- Closes a small connection box on a servo motor and carries the brake's two-pin receptacle.
- Datum: the centre of the opening in the box's top, which is 42 × 21 mm less its screw bosses; x runs along it, y toward the motor's front. The top face is 48 mm wide at its rear edge, 13 mm behind the datum, and ends 14 mm ahead of it.
- Tapped M2.5 holes in the box: (-18, ±8), (2, ±8) and (18, ±8) mm.
- Receptacle: flange 21 mm square, centred at (10, 0), with holes on a 16 mm square. Its insert is 12 mm across and reaches below the flange.
- A 1 mm rubber gasket lies under the lid and another on it; both must stay evenly pressed for IP67.
- Coolant spray; warm housing.
- 5,000 a year.

The lid has to stay flat between two gaskets, and it needs no depth, so it is a plain plate of 1.9 mm steel. One stroke of a compound die cuts outline and holes together, which keeps them true to each other. Paint protects it from coolant.

At 48 × 26 mm with 2 mm corners, it ends flush with the box's rear edge and covers the opening on all sides. The 13 mm hole clears the receptacle's insert by 0.5 mm all round.

All six screw holes are 2.9 mm. Four of them lie under the receptacle's own holes, so its screws pass through the lid into the box and press both gaskets at once. Only the two at the far end hold the lid alone. Neighbouring screws are at most 20 mm apart, a short span for steel of this thickness.

The part in build123d (millimetres):

```python
"""Brake lid."""

from build123d import *

BRAKE_PLUG_X = 10
LID_W, LID_L, LID_T, LID_SCREW_X = 48, 26, 1.9, -18
SMALL_HOLES = 16
SMALL_WELL = 13
CLEAR = {2.5: 2.9, 3: 3.4, 4: 4.5, 5: 5.5, 8: 9}


def corners(x, y):
    return [(x, y), (-x, y), (-x, -y), (x, -y)]


SMALL_SCREWS = corners(SMALL_HOLES / 2, SMALL_HOLES / 2)
BRAKE_PLUG_SCREWS = [(x + BRAKE_PLUG_X, y) for x, y in SMALL_SCREWS]
LID_SCREWS = [(LID_SCREW_X, side * SMALL_HOLES / 2) for side in (1, -1)]
LID_HOLES = [(SMALL_WELL, [(BRAKE_PLUG_X, 0)]), (CLEAR[2.5], LID_SCREWS + BRAKE_PLUG_SCREWS)]
w = LID_W
l = LID_L
r = 2
t = LID_T
holes = LID_HOLES

with BuildPart() as piece:
    with BuildSketch():
        RectangleRounded(w, l, r)
        for d, places in holes:
            with Locations(*places):
                Circle(d / 2, mode=Mode.SUBTRACT)
    extrude(amount=t)

result = piece.part
```
